Turning a thermostat's shaft moves a ceramic tip up or down. This part follows the tip and carries the lower of two contacts. Distances run from the clamped stack's axis, heights from the part's upper face in the clamp.

- Clamp: faces 11 mm across, round a square ceramic post 7 mm wide with corners clipped by 1.3 mm.
- Tip: 2 mm ball end, above the part at 12 mm. Its lowest point is set between 0.03 and 0.29 mm high, normally 0.20 mm. The part must press up against it throughout.
- Contact: silver rivet at 18 mm, head 3 mm and shank 1.6 mm across. The other contact presses down on it with up to about 0.46 N.
- A moving ceramic pin passes at 23.5 mm; stay within 21.5 mm.
- Current: 0.83 A.
- Damp air; aged once at 200 °C in the stack.
- Quantity: 3,000 a year.

The part has to stay springy through years of small movements in damp air, so it is blanked from hard 301 stainless strip, 0.2 mm thick.

Only 6.5 mm is free between the clamp's edge and the tip. Over the 0.26 mm of travel the root stress changes by 3 x 190,000 x 0.2 x 0.26 / (2 x 6.5²) = 350 MPa, which hard strip takes and soft sheet would not.

The tongue bends up 2 degrees at 6.5 mm, which puts its face 0.2 mm high under the tip. That is its shape in service. It is formed to a steeper angle, and the tip holds it down, so it keeps pressing upward.

A 7.2 mm square eye on the post keeps the contact only roughly in line. Its play of 0.1 mm a side lets the tongue swing 2.7 degrees either way, which is 0.85 mm at the contact, so a jig must hold the tongue straight until the stack is clamped. The tongue is 9.5 mm wide. It ends at 20.3 mm, 0.8 mm past the contact's head and short of the moving pin. The 1.7 mm hole takes the contact's shank, which is swelled to fill it.

CAD program (FreeCAD, mm):

```python
"""Lower contact spring. The stiff blade: sprung up against the shaft's tip.

The origin is on the stack's axis, at the part's lower face; its upper face in the clamp is at z = 0.2.
"""

from math import radians

import FreeCAD as App
import Part
from FreeCAD import Vector

K = 0.38  # neutral line of a tight bend
CONTACT_AT = 18
ROOT_AT = 6.5
STACK_D = 11
TUBE_CORNER = 1.3
EYE = 7.2
BLADE_TILT = 2
BLADE_BEND = 1
CLIP = 0.9
LOWER_T, LOWER_L, LOWER_W = 0.2, 20.3, 9.5
SHANK_HOLE = 1.7


def eye(width):
    """Outline of the square eye for the ceramic post, with clipped corners."""
    s = width / 2
    c = s - TUBE_CORNER
    return [(s, -c), (s, c), (c, s), (-c, s), (-s, c), (-s, -c), (-c, -s), (c, -s)]


def plate(flat, t):
    points = [Vector(x, y, 0) for x, y in flat]
    outline = Part.makePolygon(points + points[:1])
    return Part.Face(outline).extrude(Vector(0, 0, t))


def leaf(length, width, t, *holes):
    """Flat blank: an eye for the stack and a tongue with clipped corners."""
    w = width / 2
    tongue = plate(
        [(0, -w), (length - CLIP, -w), (length, CLIP - w),
         (length, w - CLIP), (length - CLIP, w), (0, w)],
        t,
    )
    blank = tongue.fuse(Part.makeCylinder(STACK_D / 2, t)).removeSplitter()
    blank = blank.cut(plate(eye(EYE), t))
    for at, d in holes:
        blank = blank.cut(Part.makeCylinder(d / 2, t, Vector(at, 0, 0)))
    return blank


LOWER_HOLES = [(CONTACT_AT, SHANK_HOLE)]
t = LOWER_T
at = ROOT_AT
angle = BLADE_TILT
radius = BLADE_BEND

half = radians(angle) * (radius + K * t) / 2
blank = leaf(LOWER_L, LOWER_W, t, *LOWER_HOLES)
root = blank.common(Part.makeBox(20, 20, 2, Vector(at - half - 20, -10, -1)))
tongue = blank.common(Part.makeBox(20, 20, 2, Vector(at + half, -10, -1)))

centre = Vector(at - half, 0, t + radius)
axis = Vector(0, -1, 0)
root_end = max(root.Faces, key=lambda f: f.CenterOfMass.x)
bend = root_end.revolve(centre, axis, angle)
tongue = tongue.translated(Vector(-2 * half, 0, 0)).rotated(centre, axis, angle)

result = root.fuse(bend).fuse(tongue).removeSplitter()
Part.show(result)
```
